When a centrifuge's lid unlocks, it should rise by itself so that a finger can get under it. Design the spring that lifts it.
- It sits round the hinge pin on a nylon sleeve, 7 mm across and 76 mm long.
- The lid's hinge box leaves a radius of 5.5 mm round the pin's axis. A slot in its floor and rear wall, 3.4 mm wide and 6 mm to one side of the lid's middle, lets the spring's lower end out. The slot ends 3 mm above the axis.
- With the lid shut, one end presses rearward on a fixed steel face, 8.5 mm behind the axis, whose top edge is 16 mm below the axis. The other presses rearward on the lid's inner wall, 5.8 mm behind the axis, at any height up to 20 mm above it.
- Torque: about 210 N mm with the lid shut.
- The lid opens 85°, and the spring must not go loose there.

Between the sleeve at radius 3.5 and the box at 5.5 there are only 2 mm for the wire, so I take 1.3 mm spring steel with a mean radius of 4.5 when the lid is shut. The coil is tightest then, and still clears the sleeve by 0.35 mm. Slack, it grows to a mean radius of 4.65 and clears the box by 0.2 mm.

The number of turns follows from the lid's travel. Eight turns give 206,000 x 1.3⁴ / (64 x 9 x 8) = 128 N mm per radian, or 2.2 per degree. For 210 N mm the spring is wound about 95°, so some 10° remain when the lid stands open at 85°. Fewer turns would be stiffer and go slack before that.

Bending stress is 32 x 210 / (π x 1.3³) = 970 MPa, moderate for such wire. The coils are pitched at 1.5 mm so they don't rub. The straight legs, 20 mm down to the steel face and 14 mm up to the lid's wall, need no hooks.

The straight lower leg needs a longer slot in the hinge box. With the lid open at 85°, the leg crosses the box's rear wall up to 6 mm above the axis. With a slot that ends at 3 mm, the slot's end would push the leg off the steel face from about 55°, and the spring would no longer lift the lid. So I ask the hinge box's designer to take the slot up to 7 mm above the axis, which leaves the leg 1 mm. The upper leg presses on the wall 12 mm to the side of the slot, so it keeps its support. The spring below is drawn for that longer slot.

The part in CadQuery (millimetres):

```python
"""Door spring, drawn as it sits with the lid shut, wound by 95°.

Make it slack: 7.7 turns at a mean radius of 4.65, with the legs 72° apart instead of the 167° drawn here.
"""

import cadquery as cq

SPRING_WIRE, SPRING_R, SPRING_TURNS, SPRING_PITCH, SPRING_LEGS, SPRING_LEANS = 1.3, 4.5, 8, 1.5, (20, 14), (10, 2.7)
SPRING_WOUND = 360 * SPRING_TURNS - sum(SPRING_LEANS)
SPRING_L = SPRING_PITCH * SPRING_WOUND / 360


def spring_path():
    """About z, the hinge's axis, with x rearward and y up: the leg on the steel face, the coil, the leg in the lid."""
    helix = cq.Wire.makeHelix(SPRING_PITCH, SPRING_L, SPRING_R)
    coil = helix.rotate(cq.Vector(0, 0, 0), cq.Vector(0, 0, 1), SPRING_LEANS[0]).Edges()[0]
    start, end = coil.startPoint(), coil.endPoint()
    first, last = (
        cq.Vector(way.x, way.y, 0).normalized() * leg
        for way, leg in zip((coil.tangentAt(0), coil.tangentAt(1)), SPRING_LEGS)
    )
    return [cq.Edge.makeLine(start - first, start), coil, cq.Edge.makeLine(end, end + last)]


legs_and_coil = spring_path()
path = cq.Wire.assembleEdges(legs_and_coil)
spring = (
    cq.Workplane(cq.Plane(origin=legs_and_coil[0].startPoint(), normal=legs_and_coil[0].tangentAt(0)))
    .circle(SPRING_WIRE / 2)
    .sweep(path, transition="transformed")
)

result = spring
```
